Two of these keep a 1 kg battery in place in a small robot that gets knocked about: allow 30 N in any direction. The pack lies on a 3 mm floor, is 37.5 mm high, and has a flat rear face. Its end cell, 19 mm in diameter, runs front to back with its centre 63.7 mm from the robot's midline and 9.5 mm above the floor. A side beam's inner face is 75 mm from the midline, and its top 3.6 mm above the floor.

The holder stands behind the pack, 50 mm from the midline. There an M3 screw comes up through the floor, and another comes down through a 3 mm strap that lies on the pack's top; each reaches 5 mm in. Electronics begin 16.5 mm behind the pack, up to 55 mm from the midline. The same piece must serve on the left and the right. 100 a year.

One piece has to stop the pack toward the rear and toward the side. A column of 15 x 10 mm, exactly as high as the pack, stands against the rear face and carries the strap. From its base a foot 3.6 mm high runs out to the side beam and ends in a chock that fills the wedge under the end cell. The chock is hollowed to the cell's curve with 0.2 mm of play, and stops 0.2 mm short of the beam, which takes the push.

The chock is 40 mm long, the same to front and rear, so a half turn makes the other side's piece.

It is printed in PETG, upright, so that the holes at both ends come out round. They are 4 mm wide and 7 mm deep for threaded inserts 5 mm long. Half of 30 N at mid-height bends the column with 280 N mm, about 1 MPa.

The model, in build123d:

```python
"""Battery holder. Its foot reaches to the side beam, where a chock stops the pack's end. Front and back are alike, so that it serves on either side.
The origin is on the floor's top, under the column's middle, 50 mm from the robot's midline; x runs outward to the side beam."""

from build123d import *

WHEEL_D = 60
AXLE_Z = WHEEL_D / 2
BEAM = 10
BEAM_L = 150
SLOT_W = 3.2
SHEET = 3
FLOOR_Z = AXLE_Z - SLOT_W / 2
DECK_Z = FLOOR_Z + SHEET
CELL_D = 19
CELL_PITCH = 18.2
CELL_COLUMNS = 8
BATTERY_H = 37.5
CLAMP_X = 50
CLAMP_W = 15
HOLDER_T = 10
CHOCK, CHOCK_PLAY = (7, 40, AXLE_Z + BEAM / 2 - DECK_Z), 0.2  # between the pack's end cell and the side beam
INSERT_D = 4
INSERT_HOLE = 7

toe, end_cell = BEAM_L / 2 - CHOCK_PLAY - CLAMP_X, (CELL_COLUMNS - 1) / 2 * CELL_PITCH - CLAMP_X
with BuildPart() as holder:
    with Locations((toe, 0)):
        Box(*CHOCK, align=(Align.MAX, Align.CENTER, Align.MIN))
    with Locations(Plane((end_cell, 0, CELL_D / 2), z_dir=(0, 1, 0))):
        Cylinder(CELL_D / 2 + CHOCK_PLAY, CHOCK[1], mode=Mode.SUBTRACT)
    Box(toe, HOLDER_T, CHOCK[2], align=(Align.MIN, Align.CENTER, Align.MIN))
    with BuildSketch():
        RectangleRounded(CLAMP_W, HOLDER_T, 3)
    extrude(amount=BATTERY_H)
    with Locations(Plane.XY.offset(BATTERY_H), Plane.YX):
        Hole(INSERT_D / 2, INSERT_HOLE)

result = holder.part
```
